This piston draws in and doses liquid, without grease, in a polypropylene syringe barrel. Heights are from the barrel floor's edge, piston in.

The bore is 17.84 mm ±0.025, parallel, with a 0.11 mm bead at 56 and mouth at 65.8. The floor falls at 4° to a central passage, which tapers from 4.0 mm to 1.7 mm at 42.2 below; the edge between floor and passage is rounded to a 1 mm radius. Under 0.3 mL may stay in the whole syringe, yet 3 mL/s must get by.

A handle clamps the top end: collar 6.8 mm across up to 74.8, neck 4 mm up to 77.8, knob 7 mm up to 79.8. It pulls the piston 50 mm up into a 12 mm channel.

Pressure reaches 1 bar, which with drag makes 34 N on the knob. Stored assembled for a year; used at 4 to 40 °C; under 4 g. Yearly need: 1,000,000; the moulder runs one material per press.

With one material and no grease, the piston has to be its own seal. I mould it in high-density polyethylene, which slides dry on polypropylene. A 0.5 mm lip carries a round crest 0.15 mm larger than the bore; it bends to take up size errors, and liquid pressure in the groove behind it presses it tighter. How much grip is left after a year must be tested.

A 24 mm nose fills the upper passage with 0.2 mm of play. Four channels along it carry the flow, which the thin gap alone would choke.

The rod is a cross of ribs, 11.4 mm across to enter the channel. A 13 mm stretch near the head is too wide for that, so it ends at 14; its ramp stops at 65.6 at full stroke, just below the barrel's mouth. If it ran on to 18, it would jam at the channel's entry with 3 mm of travel to go and stop the fill about 0.8 mL short. A solid rod would add about 4 g. The cored neck carries 34 N at 3.5 MPa.

The mould parts at the lip's free end and an unsplit ring forms the crest, so no seam crosses the seal.

The part in CadQuery (millimetres):

```python
"""Piston."""

from math import cos, pi, radians, sqrt, tan
import cadquery as cq

CAPACITY = 12500
STROKE = 50
BORE = 2 * sqrt(CAPACITY / STROKE / pi)  # 250 microlitres a millimetre; it meters, so it has no draft
BARREL_TOP = 65.8
BLEND_R = 0.4
RIM_DRAFT = 0.5
FLOOR_SLOPE = 4  # a shallow cone that drains to the nozzle
NOZZLE_END = -45.2
END_CONE = 3.0
ROOT_BORE = 4.0
NOZZLE_BORE = 1.7
HEAD_H = 4.2
HEAD_PLAY, HEAD_BACK = 0.3, 1.0  # the head is a plate with a rim round it: the rim's play in the bore, and the height of the plate's back
DISH_D, DISH_FLOOR_D = 16.0, 12.0  # cores out the head from the dry side
FACE_D, FACE_SLOPE = 15.1, 3  # the face lands on the floor at this diameter, and the gap inside opens toward the nozzle
LIP_T, LIP_END = 0.5, 0.3  # the lip is the seal's spring and points at the liquid, whose pressure tightens it
GROOVE_W, GROOVE_TOP = 0.4, 2.2  # the root of the groove between face and lip
CREST_PRESS, CREST_W, CREST_H = 0.15, 0.8, 0.15  # the round crest that seals: its interference on the diameter, and its section
NOSE_END, NOSE_R = -24.5, 1.0  # the nose drives the air out of the nozzle and centres the seated rod
NOSE_PLAY = 0.2  # on the diameter
HUB_D, FOOT_FLARE = 7.4, 0.1  # the dish's core passes over knob and rod, so hub and ribs' feet are no narrower
CHANNEL_D, CHANNEL_END_D, CHANNEL_PCD, CHANNEL_TOP = 1.5, 2.0, 4.0, 3.2  # let the liquid past the nose and core out the hub
ROD_D, WIDE_D, WIDE_FROM, WIDE_TO, RIB_RAMP = 11.4, 13.0, 9.0, 14.0, 1.6  # the rod rises into a narrow channel of the handle, so it has no guide disc, and its wide stretch stays in the barrel
RIB_T, RIB_DRAFT, RIB_TOP, COLLAR_Z = 1.5, 1, 63.0, 64.5  # cross of four ribs, which ends in the collar
COLLAR_D, COLLAR_TOP, COLLAR_CHAMFER = 6.8, 74.8, 0.9  # collar, neck and knob take the handle's clamp
NECK_D, KNOB_D, KNOB_H, KNOB_CONE, PISTON_TOP, KNOB_R = 4.0, 7.0, 1.3, 0.7, 79.8, 0.3
CORE_D, CORE_END_D, CORE_DEPTH = 2.0, 1.7, 14.0  # cores out the coupling end
HEAD_D, CREST_D, CREST_Z = BORE - HEAD_PLAY, BORE + CREST_PRESS, LIP_END + CREST_W / 2


def corners(wire, *points):
    """The wire's vertices at these (radius, height) points."""
    return [min(wire.Vertices(), key=lambda v: (v.Center() - cq.Vector(r, 0, z)).Length) for r, z in points]


def rounded(profile, radius, *points):
    """The profile with its corners at these (radius, height) points rounded."""
    wire = profile.val()
    return cq.Workplane("XZ").newObject([wire.fillet2D(radius, corners(wire, *points))])


def on_floor(d, below=0):
    """The (radius, height) point at diameter d on the floor's cone, or so far below it."""
    return d / 2, (d - BORE) / 2 * tan(radians(FLOOR_SLOPE)) - below


def nose_r(z):
    """The nose's radius at this height: the nozzle's passage less the play."""
    root, end = on_floor(ROOT_BORE)[1], NOZZLE_END + END_CONE
    return (NOZZLE_BORE + (ROOT_BORE - NOZZLE_BORE) * (z - end) / (root - end) - NOSE_PLAY) / 2


def rib_pair(rib_t):
    """The outline of two opposite ribs, this thick at the axis and drafted toward their ends."""
    root, end = rib_t / 2, rib_t / 2 - head_r * tan(radians(RIB_DRAFT))
    return [(0, root), (head_r, end), (head_r, -end), (0, -root), (-head_r, -end), (-head_r, end)]


def coupling_hole():
    """The drafted hole that cores out knob, neck and collar."""
    cone = cq.Solid.makeCone(CORE_END_D / 2, CORE_D / 2, CORE_DEPTH, cq.Vector(0, 0, PISTON_TOP - CORE_DEPTH))
    return cq.Workplane(obj=cone).faces("<Z").edges().fillet(BLEND_R)


head_r, lip_r, rod_r, wide_r = HEAD_D / 2, CREST_D / 2 - CREST_H, ROD_D / 2, WIDE_D / 2
collar_r, neck_r, knob_r, knob_z = COLLAR_D / 2, NECK_D / 2, KNOB_D / 2, PISTON_TOP - KNOB_H
seat_r, seat_z = on_floor(FACE_D)
root_z = seat_z - (seat_r - ROOT_BORE / 2) * tan(radians(FACE_SLOPE))
nose_tip, nose_root = (nose_r(NOSE_END), NOSE_END), (nose_r(root_z), root_z)
rim = [(head_r, GROOVE_TOP), (head_r - (HEAD_H - GROOVE_TOP) * tan(radians(RIM_DRAFT)), HEAD_H), (DISH_D / 2, HEAD_H)]
dish_root, hub_root = (DISH_FLOOR_D / 2, HEAD_BACK), (HUB_D / 2 + FOOT_FLARE, HEAD_BACK)
groove = [(head_r - LIP_T - GROOVE_W, GROOVE_TOP), (head_r - LIP_T, GROOVE_TOP)]

# Rod: a cross of drafted ribs, wider near the head and at their feet inside the dish
ribs = cq.Workplane("XY", origin=(0, 0, HEAD_H)).polyline(rib_pair(RIB_T)).close().extrude(BARREL_TOP - HEAD_H)
ribs = ribs.union(ribs.rotate((0, 0, 0), (0, 0, 1), 90))
ribs = ribs.edges("|Z").edges(cq.selectors.BoxSelector((-1, -1, HEAD_H), (1, 1, BARREL_TOP))).fillet(BLEND_R)
foot_t = RIB_T + 2 * (HEAD_H - HEAD_BACK) * tan(radians(RIB_DRAFT)) / cos(radians(RIB_DRAFT))
feet = (
    cq.Workplane("XY", origin=(0, 0, HEAD_BACK))
    .polyline(rib_pair(foot_t)).close()
    .workplane(offset=HEAD_H - HEAD_BACK)
    .polyline(rib_pair(RIB_T)).close()
    .loft(ruled=True)
)
feet = feet.union(feet.rotate((0, 0, 0), (0, 0, 1), 90))
envelope = (
    cq.Workplane("XZ")
    .polyline([(0, HEAD_BACK), (wide_r + FOOT_FLARE, HEAD_BACK), (wide_r, HEAD_H), (rod_r, HEAD_H), (rod_r, WIDE_FROM - RIB_RAMP), (wide_r, WIDE_FROM),
               (wide_r, WIDE_TO), (rod_r, WIDE_TO + RIB_RAMP), (rod_r, RIB_TOP), (neck_r, BARREL_TOP), (0, BARREL_TOP)])
    .close()
    .revolve(360, (0, 0, 0), (0, 1, 0))
)
piston = ribs.union(feet).intersect(envelope)

# Head: nose, face, hub and rim, and a lip on the wet side with the crest near its free end
head = (
    cq.Workplane("XZ")
    .moveTo(lip_r, LIP_END)
    .threePointArc((CREST_D / 2, CREST_Z), (lip_r, LIP_END + CREST_W))
    .polyline([*rim, dish_root, hub_root, (HUB_D / 2, HEAD_H), (0, HEAD_H),
               (0, NOSE_END), nose_tip, nose_root, (seat_r, seat_z), *groove, (lip_r - LIP_T, LIP_END)], includeCurrent=True)
    .close()
)
head = rounded(head, BLEND_R, dish_root, hub_root)
head = rounded(head, GROOVE_W / 2, *groove)
head = rounded(head, NOSE_R, nose_tip, nose_root)
piston = piston.union(head.toPending().revolve(360, (0, 0, 0), (0, 1, 0)))

# Four channels along the nose and into the hub, between the ribs
channel = cq.Workplane(
    obj=cq.Solid.makeCone(CHANNEL_END_D / 2, CHANNEL_D / 2, CHANNEL_TOP - NOSE_END, cq.Vector(0, 0, NOSE_END))
).faces(">Z").edges().fillet(BLEND_R)
piston = piston.cut(
    cq.Workplane("XY").polarArray(CHANNEL_PCD / 2, 45, 360, 4).eachpoint(lambda loc: channel.val().moved(loc))
)

# Coupling end: collar, neck and knob
shoulder = (collar_r, COLLAR_TOP - COLLAR_CHAMFER)
knob = [(neck_r, COLLAR_TOP), (neck_r, knob_z - KNOB_CONE), (knob_r, knob_z), (knob_r, PISTON_TOP)]
end = (
    cq.Workplane("XZ")
    .polyline([(0, COLLAR_Z - KNOB_R), (collar_r, COLLAR_Z), shoulder, (collar_r - COLLAR_CHAMFER, COLLAR_TOP), *knob, (0, PISTON_TOP)])
    .close()
)
end = rounded(end, KNOB_R, shoulder, *knob)
piston = piston.union(end.toPending().revolve(360, (0, 0, 0), (0, 1, 0))).cut(coupling_hole())

result = piston
```
